This plate is the floor of a 75 mm square, two-wheeled soccer robot, and everything mounts on it. Datum: plan centre, x right, y forward, mm. The underside runs 3 above the ground.

- Board posts, M3: (-34, -34), (34, 34).
- Right drive: M2.5 screws (16.5, -15.5), (16.5, -4.5); 2.5 dowels (22.5, -15.5), (22.5, -4.5), which aim the wheel. Left drive: the same, turned 180° about the datum.
- Battery carrier, M3: (-13, -7.5), (5, -7.5).
- Ball pusher, M2: (±12, 23).
- Skids underneath, M2 screws from below: (0, ±30).
- Wheels: 50 diameter, from 29 outwards, axles 22 above the underside, at y -10 right and +10 left.
- A 42.7 ball rests on the pusher at y 30.5, between cheeks 40 apart. The nose can rise 1.1°.

Worst load: 160 N rearwards on the battery carrier, 33 above the top face. Indoor use; five a year.

The plate needs accurate holes and clear wheels in a flat part, so I laser-cut it from 2 mm 5052-H32 aluminium. The battery load gives 160 x 34 = 5,440 Nmm about mid-thickness. Between the wheel notches, through the carrier's holes, 49.6 mm of width remains: 5,440 / (49.6 x 2² / 6) = 165 MPa, below a yield of about 190.

The notches start 28 from the centre line, 1 clear of the wheels. The front edge is set back 2.5 over a width of 40; without this, its top edge would touch the ball before the pusher when the nose is up.

For each drive, one dowel has a 2.52 hole and the other a 2.52 x 3.12 slot pointing at it. That tolerates spacing errors but still fixes the direction. These holes and slots are milled in one set-up; plain holes are drilled in a jig. The skid holes are threaded M2. All four corners have 3.2 holes, though only two take posts.

CAD program (build123d, mm):

```python
"""Base plate."""

from build123d import *

PLAN = 75
BASE_T = 2
BASE_R = 1.5
CORNER, CORNER_HOLE = 34, 3.2
CORNERS = [(x * CORNER, y * CORNER) for x in (-1, 1) for y in (-1, 1)]
NOTCH_X, NOTCH_Y, NOTCH_R = 28, (-26.5, 12.5), 1  # room for the right wheel; the left is the same, half a turn on
RECESS_DEPTH = 2.5  # the front edge stands back between the cheeks, so that the ball meets the pusher first
M2, M25, M3 = 2, 2.5, 3  # every screw but the main board's and the battery's goes in with medium threadlocker
CLEAR = {M2: 2.2, M25: 2.7, M3: 3.2}
SKID_Y = 30
AXLE_Z, STAGGER = 25, 10
FACE_X = 20
FOOT_SCREWS = [(-5.5, -3.5), (5.5, -3.5)]  # x, z
FOOT_DOWELS = [(-5.5, 2.5), (5.5, 2.5)]  # x, z
DOWEL_D = 2.5
DOWEL_HOLE = DOWEL_D + 0.02
DOWEL_SLOT = 0.6  # a bracket's second dowel stands in a slot of the base, so much longer than wide, that points at the first
RIGHT = Location(Plane((FACE_X, -STAGGER, AXLE_Z), x_dir=(0, 1, 0), z_dir=(1, 0, 0)))
DRIVES = [Rot(0, 0, 180) * RIGHT, RIGHT]  # left, right
CRADLE_X = -4
CRADLE_SCREWS = [(CRADLE_X - 9, -7.5), (CRADLE_X + 9, -7.5)]
POCKET_W = 40
GUARD_SCREWS = [(-12, 23), (12, 23)]


def on_base(drive, places):
    """Where places x, z under a bracket's foot lie on the base."""
    return [tuple((drive * Pos(x, 0, z)).position)[:2] for x, z in places]


BASE_SCREW_HOLES = [p for drive in DRIVES for p in on_base(drive, FOOT_SCREWS)]
BASE_DOWELS = [p for drive in DRIVES for p in on_base(drive, FOOT_DOWELS)]
BASE_DOWEL_HOLES, BASE_DOWEL_SLOTS = BASE_DOWELS[::2], BASE_DOWELS[1::2]
SKIDS = [(0, -SKID_Y), (0, SKID_Y)]


def base_outline():
    with BuildSketch() as outline:
        RectangleRounded(PLAN, PLAN, BASE_R)
        with PolarLocations(0, 2):
            with Locations((NOTCH_X, NOTCH_Y[0])):
                RectangleRounded(PLAN / 2, NOTCH_Y[1] - NOTCH_Y[0], NOTCH_R, align=Align.MIN, mode=Mode.SUBTRACT)
        with Locations((0, PLAN / 2)):
            RectangleRounded(POCKET_W, 2 * RECESS_DEPTH, NOTCH_R, mode=Mode.SUBTRACT)
    return outline.sketch


with BuildPart() as plate:
    extrude(base_outline(), amount=BASE_T)
    for places, d in ((CORNERS, CORNER_HOLE), (CRADLE_SCREWS, CLEAR[M3]), (BASE_SCREW_HOLES, CLEAR[M25]), (BASE_DOWEL_HOLES, DOWEL_HOLE), (GUARD_SCREWS, CLEAR[M2]), (SKIDS, M2)):
        with Locations(*places):
            Hole(d / 2)
    with BuildSketch():
        with Locations(*BASE_DOWEL_SLOTS):
            SlotCenterToCenter(DOWEL_SLOT, DOWEL_HOLE, rotation=90)
    extrude(amount=BASE_T, mode=Mode.SUBTRACT)

result = plate.part
```
